Two microplates stand on this heated surface while it shakes. We need 2,000 a year. All positions are from its centre.

Requirements:
- Locate two plates of 127.76 x 85.48 mm, long sides front to back, centred at x ±55.5 mm. They are dropped in by hand.
- Spread the heat of a 20 W adhesive mat, 196 x 130 mm, stuck underneath. A 14 mm slot runs into the mat from the rear, widened to 18 mm round the clamp post's stud, which comes out 4 mm below the plate. From 25 to 37 °C in 15 minutes with plates on; 50 °C at most in use.
- Fit inside a tray of 218 x 152 mm, on four spacers with M3 threads at (±103, ±69.5) mm.
- Carry a clamp post with an M10 x 1 stud at (0, -11) mm. The clamp presses each plate down with 7 N.
- Orbit: 1 mm radius at 1,200 rpm.
- Nothing may stand up where a plate is slid or wiped; ethanol daily.

Even heat and quick warming point to aluminium. A 216 x 150 x 5 mm plate of 6061 weighs 0.38 kg, and 0.38 x 900 x 12 / 20 = 205 s takes it through 12 °C before plates and losses. The blank is laser cut, then milled and anodised black.

Each plate sits in a nest of 128.4 x 86.2 mm, 1 mm deep. The play of 0.6 to 0.7 mm lets it drop in, and a 0.5 mm chamfer leads it. A milling cutter leaves round inside corners, so each corner has a 5 mm relief to let the plate's foot seat.

The nests stand 24.8 mm apart, which is the room for the clamp post. The M10 x 1 thread for it runs through the full 5 mm of thickness. The corner screws are countersunk below the surface, so nothing catches a plate or a cloth. The underside stays flat for the mat.

The model, in CadQuery:

```python
"""Platform."""

import cadquery as cq


def both(*points): return [(side * x, *rest) for x, *rest in points for side in (-1, 1)]


M3_CLEAR = 3.4
M3_SINK = 7.7
PLATFORM_L, PLATFORM_W, CORNERS = 216, 150, both((103, -69.5), (103, 69.5))
PLATFORM_T = 5
NEST_X, NEST_L, NEST_W, NEST_DEPTH, RELIEF_D, LEAD_IN = 55.5, 128.4, 86.2, 1, 5, 0.5  # SBS nest
RELIEFS = [(x + sx * (NEST_W / 2 - 1), sy * (NEST_L / 2 - 1)) for x in (-NEST_X, NEST_X) for sx, sy in both((1, -1), (1, 1))]
POST_Y = -11
STUD_D = 10


def platform_blank():
    return cq.Workplane("XY").rect(PLATFORM_L, PLATFORM_W).extrude(-PLATFORM_T).edges("|Z").fillet(2)


platform = (
    platform_blank()
    .faces(">Z").edges().chamfer(LEAD_IN)
    .faces(">Z").workplane(origin=(0, 0, 0))
    .pushPoints(both((NEST_X, 0))).rect(NEST_W, NEST_L).cutBlind(-NEST_DEPTH)
    .faces(">Z").edges()
    .filter(lambda e: abs(e.Center().y) < NEST_L / 2 + 1 and abs(e.Center().x) < NEST_X + NEST_W / 2 + 1)
    .chamfer(LEAD_IN)
    .faces(">Z").workplane(origin=(0, 0, 0))
    .pushPoints(RELIEFS).circle(RELIEF_D / 2).cutBlind(-NEST_DEPTH)
    .pushPoints(CORNERS).cskHole(M3_CLEAR, M3_SINK, 90)
    .pushPoints([(0, POST_Y)]).hole(STUD_D)
)

result = platform
```
